- Holds the worm drive that turns a ball screw, which slides the battery of an underwater glider.
- Datum: the ball screw's axis, and the aft face of the plate that this piece bolts to; y up, z aft, in mm.
- Four M4 screws come through the plate at (±12.5, 4) and (±7, −24).
- Screw bearings: two, 13 outside, 5 wide, stacked; the first 2 mm sit in the plate.
- Worm wheel: 22 across its tips, teeth from z 16 to 22.
- Worm: 14 across, axis crosswise at y −16, z 19. Starboard end in a bearing 9 outside, 4 wide. Port end on a gearmotor with a 15 mm pilot and two M3 screws 23 apart, upright.
- Thrust on the screw: 220 N, peak 440 N.
- A fixed wall lies at z 48. Dry. Four a year.

Worm and wheel need their axes 16 mm apart and square to each other. One block milled from 6061-T6 holds both, with no joint between them.

The block is 36 mm wide, 43 mm high and 30 mm deep. Its 10 mm base is bored 13 mm across and 8 mm deep from the plate side, which with the plate's 2 mm takes both bearings. A 2 mm shoulder with an 11 mm hole holds the outer ring and takes thrust aft.

Two ears, 5 mm thick, carry the worm. They stand 26 mm apart, 2 mm clear of the wheel on each side. They stop at the screw's axis, so the wheel stays open from above for its set screw.

The port ear has a 15 mm hole for the motor's pilot. The 14 mm worm fits through it, so motor and worm go in together, screwed into mesh. The starboard ear is bored through at 9.03 mm, and the small bearing is bonded in last from outside.

The model, in CadQuery:

```python
"""Pitch gearbox."""

import cadquery as cq

STROKE = 72
DIAPHRAGM_X = 1093
PISTON_L = 48
CYLINDER_END_T = 6
CYLINDER_X = DIAPHRAGM_X - STROKE / 2 - PISTON_L - CYLINDER_END_T
MODULE = 1
PILOT_D = 15
PLATE_T, CAGE_AFT_X = 6, CYLINDER_X - 54
SCREW_BEARING, WORM_BEARING, BEARING_PILOT = (6, 13, 5, 8.2), (4, 9, 4, 5.6), 2  # 686 and 684: bore, outside, width, inner ring
WORM_SEAT_D = WORM_BEARING[1] + 0.03
WHEEL_WAY_D = 11
GEARBOX_X, GEARBOX_W, GEARBOX_V, GEARBOX_T, GEARBOX_L, EAR_T = CAGE_AFT_X + PLATE_T, 36, (-32, 11), 10, 30, 5
GEARBOX_SCREWS = ((-12.5, 4), (12.5, 4), (-7, -24), (7, -24))
SCREW_SHOULDER_X = GEARBOX_X - BEARING_PILOT
WHEEL_X = SCREW_SHOULDER_X + 2 * SCREW_BEARING[2]
WHEEL_TEETH = 20
WHEEL_W = 6
WHEEL_NOSE = 2.5
WHEEL_HUB = 5.5
WORM_D = 12
WORM_X, WORM_DROP = WHEEL_X + WHEEL_NOSE + WHEEL_HUB + WHEEL_W / 2, (WORM_D + MODULE * WHEEL_TEETH) / 2
GEARMOTOR_EARS = 23


def worm_place(x):
    """In the gearbox, whose origin is on the ball screw's axis: Z runs along the worm, from its motor."""
    return cq.Workplane("YZ", origin=(x, -WORM_DROP, WORM_X - GEARBOX_X))


low, high = GEARBOX_V
top = cq.Workplane("XY", origin=(0, 0, GEARBOX_T))
box = (
    cq.Workplane("XY", origin=(0, low, 0))
    .box(GEARBOX_W, high - low, GEARBOX_L, centered=(True, False, False))
    # leaves the two ears that carry the worm
    .cut(top.box(GEARBOX_W - 2 * EAR_T, 100, GEARBOX_L, centered=(True, True, False)))
    .cut(top.box(GEARBOX_W, high, GEARBOX_L, centered=(True, False, False)))
)
box = (
    box.faces("<Z")
    .workplane(origin=(0, 0, 0))
    .cboreHole(WHEEL_WAY_D, SCREW_BEARING[1], 2 * SCREW_BEARING[2] - BEARING_PILOT)
    .copyWorkplane(top)
    .pushPoints(GEARBOX_SCREWS)
    .hole(4, GEARBOX_T)
)
box = box.cut(worm_place(GEARBOX_W / 2 - EAR_T).circle(WORM_SEAT_D / 2).extrude(EAR_T))
box = box.cut(worm_place(-GEARBOX_W / 2).circle(PILOT_D / 2).extrude(EAR_T))
box = box.cut(
    worm_place(-GEARBOX_W / 2)
    .pushPoints([(-GEARMOTOR_EARS / 2, 0), (GEARMOTOR_EARS / 2, 0)])
    .circle(3 / 2)
    .extrude(EAR_T)
)

result = box
```
